Four rubber fingers have to hang from the underside of a food gripper's acetal hub and come out by hand when worn; one plate does this on each of 300 tools a year. From the centre of its underside, the hub's recess is an octagon 79 mm over the flats and 76 mm over the diagonals, with its roof 4 mm up; each finger's neck is 28 × 12.5 mm with its flat side 22 mm from the axis, and ends in a rubber flange 31 × 15.5 mm and 2.5 mm thick, with a 12 mm wide lug 3 mm further inward. Stainless posts with 3.98 mm pins stand on a 46 mm square, and each pulls the plate up with as much as 1.4 kN. The seam to the hub must keep out an 80 °C wash at IP69K.

The plate faces the food and is welded to its posts, so it is 316 stainless. A blank is laser-cut from 4 mm sheet, and everything that fits is milled from the hub side in one set-up.

Each window matches the neck for 1.5 mm, then steps out for the flange, with 0.5 mm of play for the rubber to bulge. Its edges are broken so that they don't cut the finger.

A ledge round the rim takes a 1.8 mm seal ring, squeezed upright to 1.35 mm. The acetal recess outgrows the plate sideways by about 0.2 mm in the wash, which leaves that squeeze alone. The price is a wall of only 0.8 mm between ledge and step.

The outline is 0.5 mm clear of the recess on each side, and a 1.7 mm bevel underneath opens the seam to the wash. The pin holes are chamfered below for the weld.

CAD program (build123d, mm):

```python
"""Retainer."""

from build123d import *

UP = (Align.CENTER, Align.CENTER, Align.MIN)
DOWN = (Align.CENTER, Align.CENTER, Align.MAX)
FINGERS = 4
LEAD_IN = 0.3
SEAM_CORD = 1.8
THIN_GLAND = 0.75
HUB_FLATS = 88
HUB_DIAGONAL = 85
HUB_CORNER_R = 18
SKIRT, RECESS_DEPTH = 4.5, 4  # recess in which the retainer lies flush with the rim
TOP_SCREW_AT = 23
ROOT_R = 22
FIRST_FOLD, FOLD_PITCH = 7.5, 14
FOLDS = [FIRST_FOLD + k * FOLD_PITCH for k in range(3)]
TROUGHS = [s + FOLD_PITCH / 2 for s in FOLDS[:2]]
FACE_R = 2.5
FINGER_ROWS = [
    (0, 14, 14, 12.5), (1.5, 14, 14.5, 13.5),  # neck
    (3.5, 14, 16, 17), (5.5, 14, 19.5, 22.5), (FOLDS[0], 14, 20.5, 24), (10, 14, 19.5, 22), (12.5, 14, 15, 16),  # first fold
    (TROUGHS[0], 14, 14, 14.5),
    (16.5, 14, 15, 16), (19, 14, 19.5, 21.5), (FOLDS[1], 14, 20.5, 23), (24, 14, 19.5, 21), (26.5, 14, 15, 15),  # second fold
    (TROUGHS[1], 14, 14, 13.5),
    (30.5, 14, 15, 14.5), (33, 14, 19, 18), (FOLDS[2], 14, 20, 19.5), (38, 14, 18.5, 17),  # third fold
    (40.5, 14, 15.5, 10.5), (43.5, 13, 13.5, 4), (46.5, 11.5, 11.5, -0.5),  # wedge
]
COLLAR_WIDE = 1.5
COLLAR_THICK = 2.5
LUG_WIDE, LUG_OUT = 12, 3  # on the flange's inner side: a finger that faces outward won't drop into its step
RETAINER_THICK, RETAINER_GAP, RETAINER_BEVEL = RECESS_DEPTH, 0.5, 1.8  # the bevel widens the seam for the wash, to 0.85 below the ring; the raised middle fills its lowest 0.1
STEP_PLAY = 0.5  # room for the root flange to bulge
SEAM_WIDE, SEAM_HIGH = 2.2, THIN_GLAND * SEAM_CORD
POST_PIN = 4
WELD_CHAMFER = 0.5


def octagon(inset=0):
    """The hub's outline, drawn in by inset."""
    with BuildSketch() as outline:
        Rectangle(HUB_FLATS - 2 * inset, HUB_FLATS - 2 * inset)
        Rectangle(HUB_DIAGONAL - 2 * inset, HUB_DIAGONAL - 2 * inset, rotation=45, mode=Mode.INTERSECT)
        fillet(outline.vertices(), HUB_CORNER_R - inset)
    return outline.sketch


def d_section(face, back, near, far, face_r, back_r):
    """A finger's section: flat at x = near, rounded at x = far; face and back are the half widths there."""
    with BuildSketch() as section:
        Polygon((near, -face), (far, -back), (far, back), (near, face), align=None)
        fillet(section.vertices().group_by(Axis.X)[0], face_r)
        fillet(section.vertices().group_by(Axis.X)[-1], back_r)
    return section.sketch


def neck_section(grown=0):
    """The finger's neck, grown all round."""
    _, half, _, depth = FINGER_ROWS[0]
    return d_section(half + grown, half + grown, -grown, depth + grown, FACE_R + grown, depth / 2 + grown)


def collar_section(grown=0):
    """The root flange with its lug, grown all round."""
    with BuildSketch() as section:
        add(neck_section(COLLAR_WIDE + grown))
        with Locations((-COLLAR_WIDE, 0)):
            SlotOverall(LUG_WIDE + 2 * grown, 2 * (LUG_OUT + grown), rotation=90)
    return section.sketch


def mouth(d):
    """The lead-in chamfer of a hole of d that opens at z = 0."""
    with BuildPart() as cone:
        Cone(d / 2, d / 2 + LEAD_IN, LEAD_IN, align=DOWN)
    return cone.part


with BuildPart() as retainer:
    extrude(octagon(SKIRT + RETAINER_GAP), RETAINER_THICK - SEAM_HIGH)
    chamfer(retainer.edges().group_by(Axis.Z)[0], RETAINER_BEVEL)
    # The seam ring is stretched round the raised middle.
    extrude(octagon(SKIRT + SEAM_WIDE), RETAINER_THICK)
    # Stepped windows, both edges broken so that they don't cut the rubber.
    with BuildSketch():
        with PolarLocations(ROOT_R, FINGERS):
            add(neck_section())
    extrude(amount=RETAINER_THICK, mode=Mode.SUBTRACT)
    with BuildSketch(Plane.XY.offset(RETAINER_THICK)):
        with PolarLocations(ROOT_R, FINGERS):
            add(collar_section(STEP_PLAY))
    extrude(amount=-COLLAR_THICK, mode=Mode.SUBTRACT)
    underside, steps = retainer.faces().filter_by(Plane.XY).group_by(Axis.Z)[:2]
    chamfer([e for face in underside + steps for w in face.inner_wires() for e in w.edges()], LEAD_IN)
    # Seats for the posts, with a chamfer underneath that the weld fills.
    with Locations((0, 0, RETAINER_THICK)), GridLocations(2 * TOP_SCREW_AT, 2 * TOP_SCREW_AT, 2, 2):
        Hole(POST_PIN / 2)
        add(mouth(POST_PIN), mode=Mode.SUBTRACT)
    with GridLocations(2 * TOP_SCREW_AT, 2 * TOP_SCREW_AT, 2, 2):
        Cone(POST_PIN / 2 + WELD_CHAMFER, POST_PIN / 2, WELD_CHAMFER, align=UP, mode=Mode.SUBTRACT)

result = retainer.part
```
